A bare tubular heater lies on the bottom of our sample bath. Cover it, so that neither fingers nor dropped glass reach it easily, but let the heated water rise evenly.

All heights are from the tank's floor, positions from its middle, in mm. The tank is 365 x 317 inside. The heater and its fittings reach up to 26.3. At x 0 the heater's rear bend lies from y 130.5 to 138.5, with its top at 20.5. Four studs, 8 across and 27 high with M4 threads, stand at (±155,±93).

Twenty vials, 11.6 across, hang down past the heater to 3 above the tank's floor. They stand at x -128, -64, 0, 64, 128 and y -124, -62, 0, 62, and are lifted out and put back from above. Their holders, at least 16 across, end at 29.7. Fittings reach in from the rear wall; the longest are a probe, by 50 at 49 up, and above it two floats, by 47. Window frames stand 11.4 in from the front and side walls.

The water reaches 80 °C and the heater 110 °C. The cover must come out for cleaning. 200 a year.

Between the heater fittings at 26.3 mm and the vial holders at 29.7 there is little height, so the cover has to be thin. I use 0.91 mm stainless 304 on the studs: it lies from 27 to 27.9 mm and leaves 1.8 mm under the holders.

Such thin sheet would sag, so both sides are folded down. The flanges stiffen it from front to back and shut off the heater's sides. They stop 2 mm above the tank floor, so the cover rests on its studs alone and water can still flow in beneath.

Holes of 24 mm let the vials through with 6.2 mm all round, enough to find the way by hand. An open hole also lets a finger through, so the cover guards against chance contact only. A fifth row at y 124, where no vial hangs, lets water rise at the back too. It has no hole at x 0: that one would overlap the heater's rear bend by 5.5 mm, so a finger or a dropped vial would land on the hot tube. That makes 24 holes; water still rises there through the 13 mm gap behind the plate.

The plate is 337 x 290 mm, which leaves about 14 mm to the walls for window frames, fittings and flow. It is laser-cut and bent, and four M4 screws release it. The probe reaches 37 mm over its rear edge, so it doesn't lift straight out: raise the front edge first, and tilt the cover by at least 35° to draw it from under the probe and floats. Hands meet its cut edges, which the laser leaves sharp; so the blank is deburred on both sides and all edges are broken by 0.2 mm before it is bent.

CAD program (FreeCAD, mm):

```python
"""False floor."""

import FreeCAD as App
import Part
from FreeCAD import Vector

BEND_R = 2
EDGE_BREAK = 0.2  # on cut edges that a hand meets
CLEAR = {3: 3.4, 4: 4.5, 5: 5.5, 6: 6.6, 8: 9}


def grid(xs, ys):
    return [(x, y) for y in ys for x in xs]


def both(v):
    return -v, v


FLOOR_BOSSES = grid(both(155), both(93))
BOSS_H, FLOOR_T = 27, 0.91
FALSE_FLOOR_H = BOSS_H + FLOOR_T
COLUMN_PITCH, ROW_PITCH = 64, 62
COLUMNS = [COLUMN_PITCH * i for i in range(-2, 3)]
ROWS = [ROW_PITCH * j for j in range(-2, 2)]
OUTLET_ROW = 2 * ROW_PITCH


def bore(sheet, d, start, end, at):
    return sheet.cut([Part.makeCylinder(d / 2, end - start, Vector(x, y, start)) for x, y in at])


def rounded_block(x, y, bottom, top, r):
    """A block from -x to x and -y to y, with its two long top edges rounded."""
    block = Part.makeBox(2 * x, 2 * y, top - bottom, Vector(-x, -y, bottom))
    edges = [e for e in block.Edges
             if abs(e.CenterOfMass.z - top) < 0.01 and abs(abs(e.CenterOfMass.x) - x) < 0.01]
    return block.makeFillet(r, edges)


def break_edges(sheet):
    """Chamfers the cut edges on both sides of a sheet; its cut faces are those that span the thickness."""
    rims = [e for face in sheet.Faces if all(abs(e.Length - FLOOR_T) > 0.01 for e in face.Edges) for e in face.Edges]
    return sheet.makeChamfer(EDGE_BREAK, [e for e in rims if sum(e.isSame(other) for other in rims) == 1])


outside = rounded_block(168 + FLOOR_T / 2, 145, 2, FALSE_FLOOR_H, BEND_R + FLOOR_T)
inside = rounded_block(168 - FLOOR_T / 2, 145 + 5, 0, FALSE_FLOOR_H - FLOOR_T, BEND_R)
floor = outside.cut(inside)
# No hole over the heater's rear bend
floor = bore(floor, 24, 0, FALSE_FLOOR_H, [at for at in grid(COLUMNS, ROWS + [OUTLET_ROW]) if at != (0, OUTLET_ROW)])
floor = bore(floor, CLEAR[5], 0, FALSE_FLOOR_H, FLOOR_BOSSES)

result = break_edges(floor)
Part.show(result)
```
